Design the wear die for the crusher's swinging jaw. Two cover the jaw, one above the other. The lower wears faster, so the two must be able to change places.

Measure from the joint between them and from the jaw's flat seat. A wedge at the joint has flanks 35 mm from the joint line at the seat, opening at 20 degrees up to 62 mm from the seat. A second wedge line lies 1045 mm from the joint, with its flank mirrored. A key on the jaw, 60 mm wide, 200 long and 15 high, sits on the centre line, 505 mm from the joint. The side liners are 1250 mm apart. The opposite die has ridges 50 mm high at 123 mm pitch, with one at the middle.

The rock pushes with up to 3.7 MN. The hoist on site lifts 1.5 t. We need 48 a year, plus spares.

Rock that hits and scrapes calls for manganese steel, which hardens under blows. It is sand-cast and quenched by the foundry. Machining it is slow, so only the back and its fits are milled, and the edges carry 3 degrees of draft.

The die is 1230 mm wide, 10 mm clear of each liner. Its ten ridges have the same 123 mm pitch and 50 mm height as those opposite, but a valley at the middle, so crests face valleys. It is 135 mm thick at the crests.

Both ends slope at 20 degrees for the wedges, and a lip covers the wedge at the joint. Turned round, the same piece serves above or below. A groove 60.2 mm wide runs the whole length over the key.

Eighteen pockets, 25 mm deep, take about 90 kg out of the back and leave less to mill. The die weighs about 0.9 t. Four tapered holes in two valleys take lifting hooks.

CAD program (CadQuery, mm):

```python
"""Moving die. Straight; its crests face the roots of the fixed die"""

import math
import cadquery as cq

INSIDE = 665
DIE_WIDE, DIE_END, DIE_GAP, TEETH, TOOTH_HIGH = 1230, 1010, 10, 10, 50
DIE_T = 135
DIE_CROWN = 185
DOVETAIL = 20
DOVETAIL_DEEP = 65
DOVETAIL_R = 2
CLAMP_HALF = 35
CLAMP_Z = DIE_END + CLAMP_HALF
KEY_GROOVE = (18, 60.2)
DIE_POCKET, DIE_POCKET_Y, DIE_POCKET_Z, DRAFT = (130, 220, 25), (150, 335, 520), (240, 525, 810), 3
SIDES = (-1, 1)


def flare(x):
    """Half the width of a die wedge at x from the seat."""
    return CLAMP_HALF + x * math.tan(math.radians(DOVETAIL))


def die_section(crest, crest_at_edge):
    """The corrugation across a die, closed behind its back."""
    pitch, points = DIE_WIDE / TEETH, []
    first, second = (crest, crest - TOOTH_HIGH) if crest_at_edge else (crest - TOOTH_HIGH, crest)
    for k in range(TEETH):
        y = k * pitch - DIE_WIDE / 2
        points += [(first, y + 11), (second, y + pitch / 2 - 11), (second, y + pitch / 2 + 11), (first, y + pitch - 11)]
    corners = [(-60, INSIDE), (-60, -INSIDE), (first, -INSIDE), *points, (first, INSIDE), (-60, INSIDE)]
    return cq.Sketch().polygon(corners).vertices("not(<Y or >Y)").fillet(14)


def dovetails():
    """The rooms (x, z) that the wedges take at the two ends of a die."""
    inner = [(-20, -40), (-20, flare(-20)), (DOVETAIL_DEEP, flare(DOVETAIL_DEEP)), (DOVETAIL_DEEP, -40)]
    return inner, [(x, CLAMP_Z - z) for x, z in inner]


def die_back(die, root):
    """Drafted edges, dovetailed ends with a lip over the centre wedge, pockets, and holes in two roots for the lifting hooks."""
    parting = (DOVETAIL_DEEP, 0, 0)
    top = CLAMP_Z - flare(DOVETAIL_DEEP)
    crown = (
        cq.Workplane("YZ", origin=parting)
        .center(0, (DIE_GAP + top) / 2)
        .rect(DIE_WIDE, top - DIE_GAP)
        .extrude(DIE_CROWN, taper=DRAFT)
    )
    seat = (
        cq.Workplane("ZY", origin=parting)
        .center((DIE_GAP + CLAMP_Z) / 2, 0)
        .rect(CLAMP_Z - DIE_GAP, DIE_WIDE)
        .extrude(DOVETAIL_DEEP, taper=DRAFT)
    )
    inner, outer = [cq.Workplane("XZ").polyline(room).close().extrude(INSIDE, both=True) for room in dovetails()]
    inner = (
        inner.edges("|Y")
        .edges(cq.selectors.NearestToPointSelector((DOVETAIL_DEEP, 0, flare(DOVETAIL_DEEP))))
        .fillet(DOVETAIL_R)
    )
    die = die.intersect(crown.union(seat).cut(inner).cut(outer))

    pocket = (
        cq.Workplane("YZ", origin=(-10, 0, 0))
        .placeSketch(cq.Sketch().rect(*DIE_POCKET[:2]).vertices().fillet(35))
        .extrude(DIE_POCKET[2] + 10, taper=2 * DRAFT)
        .faces(">X")
        .edges()
        .fillet(10)
    )
    for s in SIDES:
        for y in DIE_POCKET_Y:
            for z in DIE_POCKET_Z:
                die = die.cut(pocket.translate((0, s * y, z)))

    for s in SIDES:
        for z in DIE_POCKET_Z[::2]:
            for k in SIDES:
                point = cq.Vector(DOVETAIL_DEEP, s * root * DIE_WIDE / TEETH, z)
                die = die.cut(cq.Workplane(obj=cq.Solid.makeCone(18, 24, DIE_CROWN, point, cq.Vector(k, 0, 0))))

    groove = cq.Workplane("XY").box(KEY_GROOVE[0], KEY_GROOVE[1], CLAMP_Z, centered=(False, True, False))
    return die.cut(groove)


die = cq.Workplane("XY").placeSketch(die_section(DIE_T, False)).extrude(CLAMP_Z)
result = die_back(die, 4)
```
